We need the barrel for the cylinder that tilts a rock breaker's hammer: 120 mm bore, 670 mm stroke, 60 a year.

Starting at its rear end: a cap's spigot, 119.8 mm in diameter, enters 8 mm. The piston, 205 mm long with its stop hub, then needs its full stroke, and its hub meets the gland exactly at the barrel's front end. There a collar slips 30 mm over the outside. The collar will be bored to suit, but its own 120 mm bore must continue the barrel's without a step that could cut the piston's seal.

Pressure is 200 bar, with reliefs at 230. Running into the end of the stroke can pull the barrel with 380 kN.

Length follows from what is inside: 8 + 205 + 670 = 883 mm.

Drawn S355 tube, sawn and honed, can be welded to cap and collar, and comes close to size. I take 140 mm outside, a 10 mm wall. At 230 bar the bore sees 23 × (70² + 60²) / (70² − 60²) = 150 MPa. The 380 kN pull adds about 95 MPa lengthwise at the thinnest place.

The outside of drawn tube isn't true to a honed bore, and the collar would inherit the error as a step. So the last 32 mm are ground to 139.5 mm, running true to the bore. That is 2 mm longer than the collar's socket. What step remains is covered by a lead-in at the front edge, which opens the bore by 0.25 mm a side over 1 mm.

CAD program (build123d, mm):

```python
"""Tilt barrel."""

from collections import namedtuple
from build123d import *

Pivot = namedtuple("Pivot", "pin seat bush grip cutter channel")  # pin; the bush's seat, length and interference; its grease channels' cutter and length
EYE = Pivot(70, 85, 32, 0.06, 8, 26)  # 58 MPa at 226 kN
Ram = namedtuple("Ram", "bore rod tube head cap flange spigot socket piston pivot eye_r eye_w shank neck root pilot "
                        "screw screws circle bolt pocket recess web seal band rod_seal")  # root and pilot: of the rod eye's weld
ARM = Ram(bore=120, rod=70, tube=140, head=170, cap=150, flange=28, spigot=87, socket=30, piston=90, pivot=EYE, eye_r=62, eye_w=80, shank=114, neck=84, root=36, pilot=25,
          screw="M12", screws=8, circle=146, bolt="M30x2", pocket=72, recess=22, web=38, seal=16, band=15, rod_seal=(85, 10))
CAP_SPIGOT = 8
BARREL_SKIM, BARREL_EDGE = 0.5, (0.25, 1)  # off the barrel where the collar sits; the bore's lead-in, five times what the collar can stand aside
HUB_L = 115
Stroke = namedtuple("Stroke", "ram stroke hub cap_roll tube_roll block")  # rolls: 0 on top, 90 right
TILT_RAM = Stroke(ARM, 670, HUB_L, -90, 90, 350)


def section(*points):
    """Half the section of a turned piece, from (diameter, z) points."""
    with BuildSketch(Plane.XZ) as half:
        Polygon(*[(d / 2, z) for d, z in points], align=None)
    return half.sketch


def barrel_length(size):
    return CAP_SPIGOT + size.ram.piston + size.hub + size.stroke


def seat_length(ram):
    return ram.socket + 2


size = TILT_RAM

ram, top, (deep, long) = size.ram, barrel_length(size), BARREL_EDGE
seat, start = ram.tube - BARREL_SKIM, top - seat_length(ram)
with BuildPart() as tube:
    revolve(section((ram.bore, 0), (ram.tube, 0), (ram.tube, start), (seat, start), (seat, top), (ram.bore + 2 * deep, top), (ram.bore, top - long)), Axis.Z)

result = tube.part
```
